Sand must not reach the inner bearing of our rover's driven wheels. Please design the part that keeps it out.

Measure along the axle from the face of the fixed drum. A fixed shoulder, 27.0 mm in diameter, runs from 0 to 6 mm, where the bearing starts. The bearing has seals of its own. The wheel hub turns around it at 5.5 rpm. The hub's end face lies at 5 mm and it is 34.5 mm across outside. The rim's inside, 90 mm across, is the next thing outward.

There is no load except dust and gravel. It works dry, at 0 to 40 °C. The motor is small, so the part must add no drag. It has to stay in place even if its fit slackens in the heat. We need ten a year.

A rubbing lip would cost torque and wear in sand, so I make a ring that stands still and laps over the turning hub without touching it. It is turned from PTFE, which slides harmlessly if the hub ever does touch.

The bore is 26.92 mm, 0.08 under the shoulder, so the ring grips by itself and needs no screws or glue. From the drum it runs as a 31 mm neck, then steps out to 38.5 mm. The lip's inside is 35.3 mm, which leaves 0.4 mm round the hub. It reaches 7.6 mm from the drum, so it covers 2.6 mm of the hub. The gap to the hub's end face is also 0.4 mm. Sand has to turn a corner through that gap to get in. Grains finer than 0.4 mm still can, so the ring alone does not keep all sand from the bearing; the bearing's own seals must stop what comes through.

PTFE grows more than aluminium when warm and may lose its grip. Then the drum behind and the hub in front still shut it in, with only 0.4 mm to wander.

The model, in CadQuery:

```python
"""Dust ring. Laps over the end of the hub without touching it; drum and hub shut it in, should heat loosen its grip.
z runs along the axle from the drum toward the hub; the drum's face lies at z = -25."""

import cadquery as cq

LEAD = 0.4  # lead-in chamfers
WHEEL_BEARINGS_Z = (-19, 12)
WHEEL_SHOULDER_D = 27
HUB_D = 34.5
HUB_LIP = 1
SEAL_D, SEAL_GAP, SEAL_LAP = 38, 0.4, 3
DRUM_T = 5
DRUM_Z = -30

back, step, lap = DRUM_Z + DRUM_T, WHEEL_BEARINGS_Z[0] - HUB_LIP - SEAL_GAP, HUB_D + 2 * SEAL_GAP

flange = (
    cq.Workplane("XY", origin=(0, 0, step - 1.5))
    .circle((SEAL_D + 0.5) / 2)
    .extrude(1.5 + SEAL_LAP)
    .faces("<Z")
    .edges()
    .chamfer(LEAD)
)

ring = (
    cq.Workplane("XY", origin=(0, 0, back))
    .circle((SEAL_D - 7) / 2)
    .extrude(step - back)
    .union(flange)
    .faces(">Z")
    .workplane()
    .hole(lap, SEAL_LAP)
    .faces("<Z")
    .workplane()
    .hole(WHEEL_SHOULDER_D - 0.08)
    .faces("<Z or >Z")
    .edges()
    .chamfer(LEAD)
)

result = ring
```
